A pallet stacker lifts with two single-acting hydraulic rams. This is the pressure tube between a ram's foot piece and its neck piece.

- The end pieces meet the tube at z 225 and z 1104 mm above the floor. They are made to suit its bore and its outside.
- Inside moves a 40 mm rod with a 44 mm stop collar at its lower end. The rod is guided and sealed in the neck piece, so nothing seals on the tube.
- Outside, a steadying bracket has a 59 mm hole on the same axis, and the tube is lowered through it.
- Pressure: 150 bar at most. At full stroke the collar stops in the neck, and the tube then takes the whole end force.
- Dry indoor air outside, mineral oil inside.
- Two a truck, 400 a year.

The collar fixes the bore and the bracket limits the outside. A tube of 55 x 45 mm leaves the collar 0.5 mm all round and the bracket 2 mm. Its 5 mm wall carries 15 MPa x 45 / (2 x 5) = 68 MPa round the hoop. At full stroke the pressure on the 45 mm bore pulls with 23.9 kN on 785 mm² of steel, or 30 MPa. Both are low for S355, which also welds well to the end pieces.

Since no seal runs in it, the bore needs no honing. The part is hydraulic tube sawn square to 879 mm, with no thread, port or groove; those belong in the end pieces. It is painted once they are on.

The model, in build123d:

```python
"""Ram barrel."""

from functools import cache
from build123d import *

BARREL_D = 55
BARREL_WALL = 5
BARREL_LOW = 225
BARREL_TOP = 1104
CUT = Mode.SUBTRACT


def level(z):
    """A sketch plane for (x, y); it extrudes upward."""
    return Plane.XY.offset(z)


@cache
def make_ram_barrel():
    with BuildPart() as barrel:
        with BuildSketch(level(BARREL_LOW)):
            Circle(BARREL_D / 2)
            Circle(BARREL_D / 2 - BARREL_WALL, mode=CUT)
        extrude(amount=BARREL_TOP - BARREL_LOW)
    return barrel.part


result = make_ram_barrel()
```
